An inspection robot drives nose first onto a charging dock, where two sprung pins touch two contacts. Design the contact; one design serves both sides, 400 a year.

It sits on a plastic block. Take the block's outer front corner, at mid-height, as datum; the corner is rounded to 2 mm. The front face runs 81.5 mm inward and is 35 mm high. The side face runs 25 mm back and has an M4 threaded insert 16 mm behind the front face.

The dock's pin is 8 mm across and lands 38.5 mm inward. It may miss by 25 mm sideways and 8 mm up or down. The charging lead ends in an M4 ring lug, held by the same screw on the outside of the side face. Current is 8 A at 29 V, indoors, with contact made at least daily.

With its error the pin sweeps 58 mm sideways and 24 mm in height. A flat face about 77 mm long and 30 mm high covers that with a few millimetres spare at top and bottom.

The current must then reach a lug round the corner. One bent strip does both jobs without a joint: an 80 mm face and a 24 mm leg, with a 4.5 mm hole for the M4 screw 17.5 mm behind the front. The inside bend radius is 1.5 mm, which clears the block's rounded corner.

I choose brass C260. It bends cold without cracking, conducts well and does not rust where the pin rubs off any finish. At 1.5 mm thick the section is 30 × 1.5 = 45 mm², far more than 8 A needs; the thickness is there so that the face stays flat under the pin.

Laser cutting needs no tool of its own. The hole is at mid-height, so the piece turns over to serve the other side.

The part in CadQuery (millimetres):

```python
"""Charging contact.

x runs outward, y along the height and z to the front. The origin is the contact's own outer front corner
before rounding, at mid-height: 1.5 outside the block's corner and 1.5 in front of it.
"""

import cadquery as cq

CONTACT_W, CONTACT_H, CONTACT_T, CONTACT_LEG = 80, 30, 1.5, 24
CLEAR = {3: 3.4, 4: 4.5, 5: 5.5, 6: 6.6, 8: 9}

t = CONTACT_T
contact = (
    cq.Workplane("XZ")
    .moveTo(-CONTACT_W, 0)
    .lineTo(-2 * t, 0)
    .tangentArcPoint((0, -2 * t), relative=False)
    .lineTo(0, -CONTACT_LEG)
    .lineTo(-t, -CONTACT_LEG)
    .lineTo(-t, -2 * t)
    .tangentArcPoint((-2 * t, -t), relative=False)
    .lineTo(-CONTACT_W, -t)
    .close()
    .extrude(CONTACT_H / 2, both=True)
    .faces(">X")
    .workplane(origin=(0, 0, 6.5 - CONTACT_LEG))
    .hole(CLEAR[4], t)
)

result = contact
```
